- Seals a small motor housing to its carrier against fine, abrasive dust. The motor's can rests on it too.
- Datum: centre of the mounting face; x along the motor's shaft.
- Housing rim: 31.8 mm long and 12.8 mm wide, widening to 14.8 mm between x −12.5 and 7.5. Its walls are 1.2 to 1.35 mm thick, but only 0.9 mm at the two steps near x −13.
- Gap between rim and carrier: 0.65 mm, fixed by metal ears outside the rim. The can's underside lies at the same height.
- An unbalanced weight turns at 12,000 rpm between x 7.8 and 13.8. It comes within 1.3 mm of the carrier at the middle, rising to either side.
- It must stay in place while the housing is turned over and screwed on.
- Vacuum, up to 160 °C.
- Twenty a year.

A soft sheet in a fixed gap needs a thickness that squeezes well but doesn't hold the ears off their seat. Silicone sponge of 1 mm, pressed to 0.65 mm, is squeezed by 35%, and silicone stands the 160 °C.

The outline follows the housing's rim. It is a full sheet and not a thin frame: a ring 1.2 mm wide would be hard to place, and the can needs support as well.

Where nothing presses on it, the sponge stands its full 1 mm high, only 0.3 mm under the spinning weight. So a window of 6.4 by 5 mm is cut there, centred at x 10.8. It is a little longer than the weight and covers the middle, where the weight comes lowest.

A self-adhesive back holds it on the rim while the housing is turned over. Twenty a year are cut by laser, with no die to pay for.

The model, in build123d:

```python
"""Motor gasket. As cut; the window clears the weight."""

from math import cos, radians, sin
from build123d import *

MILLED_R = 1.6
CAN_FRONT = 7
WEIGHT_FROM = CAN_FRONT + 0.8
WEIGHT_LENGTH = 6
HOUSING_HALF = 15.9
HOUSING_W = 14.8
HOUSING_END_W = 12.8
HOUSING_CORNER_R = 1.2
HOUSING_WIDE_FROM, HOUSING_WIDE_TO = -12.5, 7.5  # where the walls step out
GASKET_T = 1
GASKET_WINDOW = (6.4, 5)
EAR_W = 7
EAR_REACH = 5.4


def rounded(corners):
    """A face through (x, y) or (x, y, radius) corners."""
    face = Face(Wire.make_polygon([c[:2] for c in corners]))
    for x, y, radius in (c for c in corners if len(c) > 2):
        face = face.fillet_2d(radius, [face.vertices().sort_by_distance((x, y, 0))[0]])
    return face if face.normal_at().Z > 0 else -face


def diagonal(corners, angle=45):
    """Corners (r, t) or (r, t, radius) on the diagonal at that angle, as x and y."""
    c, s = cos(radians(angle)), sin(radians(angle))
    return [(r * c - t * s, r * s + t * c, *radius) for r, t, *radius in corners]


EARS = [(0, HOUSING_HALF), (90, HOUSING_W / 2), (180, HOUSING_HALF), (270, HOUSING_W / 2)]  # angle, root


def housing_outline(ears=False):
    """The walls step out round the can."""
    side, end, step = HOUSING_W / 2, HOUSING_END_W / 2, (HOUSING_W - HOUSING_END_W) / 2

    def ear(angle, root):
        return diagonal([(root, -EAR_W / 2, MILLED_R), (root + EAR_REACH, -EAR_W / 2), (root + EAR_REACH, EAR_W / 2), (root, EAR_W / 2, MILLED_R)], angle) * ears

    flank = [
        (HOUSING_HALF, end, HOUSING_CORNER_R), (HOUSING_WIDE_TO + step, end, MILLED_R), (HOUSING_WIDE_TO, side, HOUSING_CORNER_R), *ear(*EARS[1]),
        (HOUSING_WIDE_FROM, side, HOUSING_CORNER_R), (HOUSING_WIDE_FROM - step, end, MILLED_R), (-HOUSING_HALF, end, HOUSING_CORNER_R),
    ]
    return rounded([*ear(*EARS[0]), *flank, *ear(*EARS[2]), *((x, -y, *radius) for x, y, *radius in flank[::-1])])


with BuildPart() as gasket:
    with BuildSketch():
        add(housing_outline())
        with Locations((WEIGHT_FROM + WEIGHT_LENGTH / 2, 0)):
            RectangleRounded(*GASKET_WINDOW, GASKET_T / 2, mode=Mode.SUBTRACT)
    extrude(amount=GASKET_T)

result = gasket.part
```
